This housing carries the spindle of a wafer prealigner on a lifting plate; heights are from that plate's underside. The plate is 8 mm thick with a 32 mm bore, and four M3 screws come up through it on a 21 mm radius. Two 17 x 26 x 5 bearings sit at heights 0 to 5 and 66 to 71; the lower outer ring must slide, pushed by a wave washer that needs 1.5 mm above it. Over the upper bearing the spindle is 28 mm in diameter, and it widens to 34 mm at height 75. The housing rises 38 mm through a fixed 35 mm hole, and the parts round that hole start at height 51.5 when the lift is down. The lift stalls at 57 N, so a jam at the wafer's rim, 150 mm from the axis, can tilt the spindle with 8.6 N m. Clean-room air is drawn down past it. Yearly need: 300.

All the working faces are round and share one axis, so the part is turned from 6061-T6 and anodised; only the four M3 holes are drilled and tapped afterwards.

A 31.96 mm spigot centres it in the plate. The 50 mm flange is 4.5 mm thick. Its top is at 12.5 mm, and at full lift it reaches 50.5 mm, 1 mm under the parts round the hole.

The neck is 34 mm in diameter, which leaves 0.5 mm all round in the 35 mm hole. Its 23 mm bore gives the bearings their shoulders and leaves a 5.5 mm wall. The upper seat is 5 µm under the ring's 26 mm and holds it; the lower one is 20 µm over, so that ring can slide on its washer.

The neck ends at 74.5 mm, 0.5 mm under the spindle's wide part. With a 29 mm mouth round the 28 mm spindle, this makes a labyrinth that needs no rubbing seal.

The part in build123d (millimetres):

```python
"""Quill. Holds the spindle's bearings and rises through the top plate"""

import math
from build123d import *

CARRIAGE_Z = 77
CARRIAGE_T = 8
NECK_D, QUILL_TOP_Z, QUILL_SPIGOT, QUILL_BOLT_R = 34, 151.5, 32, 21
QUILL_BORE = 23
QUILL_FLANGE = 50
QUILL_FLANGE_T = 4.5
LABYRINTH_R = 14
LABYRINTH_GAP = 0.5
SPINDLE_D = 17
UPPER_BEARING_Z = 143
SPINDLE_BEARING = (SPINDLE_D, 26, 5)  # 6803
WAVE_GAP = 1.5
RING_PRESS = 0.005
SLIP = 0.02  # play on each side of the spigot
RING_SLIP = 0.02
UP = (0, 0, 1)
STANDING = (Align.CENTER, Align.CENTER, Align.MIN)
CUT = Mode.SUBTRACT


def swung(points, angle):
    c, s = math.cos(math.radians(angle)), math.sin(math.radians(angle))
    return [(x * c - y * s, x * s + y * c, *rest) for x, y, *rest in points]


def polar(r, angle):
    return swung([(r, 0)], angle)[0]


def circle_of(r, count, start=0):
    return [polar(r, start + k * 360 / count) for k in range(count)]


def at_z(points, z):
    return [(x, y, z) for x, y in points]


def facing(points, way):
    """Places whose z points along way."""
    return [Plane(p, z_dir=way).location for p in points]


def outline(plane, corners):
    """A closed sketch through corners (a, b) or (a, b, radius)."""
    with BuildSketch(plane) as sketch:
        Polygon(*[c[:2] for c in corners], align=None)
        for a, b, *radius in corners:
            if radius:
                fillet(sketch.vertices().sort_by_distance((a, b, 0))[0], radius[0])
    return sketch.sketch


def turned(profile, mode=Mode.ADD):
    """A profile of (r, z) revolved about z."""
    revolve(outline(Plane.XZ, profile), Axis.Z, mode=mode)


def drill(points, way, d, depth):
    with Locations(*facing(points, way)):
        Cylinder(d / 2, depth, align=STANDING, mode=CUT)


QUILL_SCREWS = circle_of(QUILL_BOLT_R, 4, 45)

top, seat, spigot, neck = QUILL_TOP_Z - CARRIAGE_Z, UPPER_BEARING_Z - CARRIAGE_Z, QUILL_SPIGOT / 2 - SLIP, NECK_D / 2
bore, wide, flange = (SPINDLE_BEARING[1] - RING_PRESS) / 2, SPINDLE_BEARING[2], CARRIAGE_T + QUILL_FLANGE_T
sliding = (SPINDLE_BEARING[1] + RING_SLIP) / 2  # the lower ring floats on the wave washer
with BuildPart() as quill:
    turned([(sliding, 0.4), (sliding + 0.3, 0), (spigot - 0.5, 0), (spigot, 0.5), (spigot, CARRIAGE_T), (QUILL_FLANGE / 2, CARRIAGE_T), (QUILL_FLANGE / 2, flange),
            (neck, flange), (neck, top), (LABYRINTH_R + LABYRINTH_GAP, top), (LABYRINTH_R + LABYRINTH_GAP, seat + wide), (bore + 0.3, seat + wide), (bore, seat + wide - 0.4), (bore, seat),
            (QUILL_BORE / 2, seat), (QUILL_BORE / 2, wide + WAVE_GAP), (sliding, wide + WAVE_GAP)])
    drill(at_z(QUILL_SCREWS, CARRIAGE_T), UP, 3, QUILL_FLANGE_T)

result = quill.part
```
